Two parallel bars carry the sliding upper works of a pile driving machine. Design the bar.

Measure from the outer face of the left support. The supports are plates 25.4 mm thick with 70 mm bores, and their outer faces are 630 mm apart. An M12 set bolt comes down through the middle of each plate's thickness and must keep the bar from turning or creeping. The bar's ends may stand out up to 10 mm.

Two greased bronze bushes of 70 mm bore (70.5 on one of the bars) slide on the bar, their centres 265 mm apart. The pair moves 130 mm to either side of mid-span at 50 mm/s. The more heavily loaded bar carries 22 kN, shared by its bushes. The bars lie open to dust, grit and rain. 120 are needed a year.

Grit and a sliding bronze bush call for a hard, smooth surface, so I use bought shafting, already hardened, ground and chromed, and saw it to 630. At 69.85 diameter it leaves 0.15 in the 70 bores, enough for grease and for sliding the bar in through all four holes.

The worst bending comes a little off centre, with one bush near mid-span: about 2.0 kNm. The section modulus is 33.5 cm³, which gives 60 MPa, so the bar is stiff rather than highly stressed.

A set bolt pressing on a hardened surface would hold by friction only. Each end therefore gets a seat 12.5 across and 10 deep, 12.7 from the end face, where the M12 bolt's tip stands as a peg. A flat carbide drill cuts it through the hard skin. The seats lie over the supports, where bending is practically nil, so they cost no strength.

CAD program (CadQuery, mm):

```python
"""Traverse bar, drawn on end: Z runs along it from the outer face of the left support, and +Y, the side with the seats, is on top in the machine."""

import cadquery as cq

T25 = 25.4
BAR_D = 69.85
BAR_L = 630
BAR_SEAT_D = 12.5
BAR_SEAT_DEEP = 10

BAR_SEATS = [(0, z) for z in (T25 / 2, BAR_L - T25 / 2)]

seats = (
    cq.Workplane("XZ", origin=(0, BAR_D / 2, 0))
    .pushPoints(BAR_SEATS)
    .circle(BAR_SEAT_D / 2)
    .extrude(BAR_SEAT_DEEP)
)

bar = cq.Workplane("XY").circle(BAR_D / 2).extrude(BAR_L).cut(seats)

result = bar
```
